- Keeps two hinged propeller blades on the hub of a toy quadcopter; the customer takes it off with a small screwdriver to change a blade.
- Datum: rotor axis, z=0 on the hub plate's top face.
- Hub plate: 20.4 x 7.4 mm with round ends.
- Two pins, 2 mm across, at x=±6.5, up to z=3.8.
- Central boss, 4.3 mm across, top at z=2.3, with a 1.1 mm hole down its middle.
- Blade roots: 2.1 mm thick, turning freely on the pins.
- At 7,800 rpm each blade pulls outward on its pin with about 8 N, and lifts with 0.2 N some 30 mm out, which tries to tip its root.
- Four per craft, so 1,200,000 a year; must be light and balanced.

Lift tips each blade's root with about 0.2 N x 30 mm = 6 N·mm, so the cap has to cover the roots from above as well as stop them sliding off. It is a plate with the hub's own outline, 20.4 x 7.4 mm, resting on the boss. That leaves the 2.1 mm roots 0.2 mm of play.

Holes of 2.1 mm take the pins' ends, so the cap can't turn. They leave 0.05 mm of play all round, so each pin bears the 8 N pull alone. It acts about 1.15 mm above the hub plate, which puts 8 N x 1.15 mm / 0.785 mm³ = 12 MPa on the pin's foot, well below the 40 MPa or so that ABS stands, and the pin's end gives only about 0.01 mm. One 1.4 mm screw in the middle holds it; its head sits in a counterbore 1 mm deep, with 0.9 mm of plastic beneath.

The plate is 1.9 mm thick. Pockets 0.6 mm deep lighten it between a rim, three rings and ribs, the same on both sides of the axis for balance. It is moulded in ABS, and the pockets open upward, so two plain mould halves do.

The model, in FreeCAD:

```python
"""Hub cap. Here z=0 lies 19.2 mm below the hub plate's top face, so the cap's underside, at z=21.5, is at z=2.3 in the brief."""

import FreeCAD as App
import Part
from FreeCAD import Vector

WALL = 1.0
CLEAR_D = 1.6
COUNTERBORE_D = 3.0
HUB_LONG, HUB_WIDE = 20.4, 7.4
PIN_R, PIN_D = 6.5, 2
HUB_CAP_Z, HUB_TOP = 21.5, 23.4
POCKET_DEPTH = 0.6


def slot(length, width, z, height):
    """Upright prism with round ends, centred on the z axis, its base at z."""
    r = width / 2
    c = length / 2 - r
    wire = Part.Wire([
        Part.LineSegment(Vector(-c, -r, z), Vector(c, -r, z)).toShape(),
        Part.Arc(Vector(c, -r, z), Vector(c + r, 0, z), Vector(c, r, z)).toShape(),
        Part.LineSegment(Vector(c, r, z), Vector(-c, r, z)).toShape(),
        Part.Arc(Vector(-c, r, z), Vector(-c - r, 0, z), Vector(-c, -r, z)).toShape(),
    ])
    return Part.Face(wire).extrude(Vector(0, 0, height))


cap = slot(HUB_LONG, HUB_WIDE, HUB_CAP_Z, HUB_TOP - HUB_CAP_Z)
top_edges = [e for e in cap.Edges if abs(e.CenterOfMass.z - HUB_TOP) < 1e-4]
cap = cap.makeFillet(0.4, top_edges)

# Pockets between the rim, the three rings and their ribs
floor_z = HUB_TOP - POCKET_DEPTH
pockets = slot(HUB_LONG - 1.8, HUB_WIDE - 1.8, floor_z, POCKET_DEPTH)
keep = [
    Part.makeCylinder(2.2, POCKET_DEPTH, Vector(0, 0, floor_z)),
    Part.makeBox(HUB_LONG, 0.6, POCKET_DEPTH, Vector(-HUB_LONG / 2, -0.3, floor_z)),
]
for x in (-PIN_R, 0, PIN_R):
    keep.append(Part.makeBox(0.6, HUB_WIDE, POCKET_DEPTH, Vector(x - 0.3, -HUB_WIDE / 2, floor_z)))
for x in (-PIN_R, PIN_R):
    keep.append(Part.makeCylinder(1.7, POCKET_DEPTH, Vector(x, 0, floor_z)))
for shape in keep:
    pockets = pockets.cut(shape)
cap = cap.cut(pockets)

# Counterbored screw hole and the two pin holes
through = HUB_TOP - HUB_CAP_Z + 2
cap = cap.cut(Part.makeCylinder(CLEAR_D / 2, through, Vector(0, 0, HUB_CAP_Z - 1)))
cap = cap.cut(Part.makeCylinder(COUNTERBORE_D / 2, WALL + 1, Vector(0, 0, HUB_TOP - WALL)))
for x in (-PIN_R, PIN_R):
    cap = cap.cut(Part.makeCylinder(PIN_D / 2 + 0.05, through, Vector(x, 0, HUB_CAP_Z - 1)))

result = cap.removeSplitter()
Part.show(result)
```
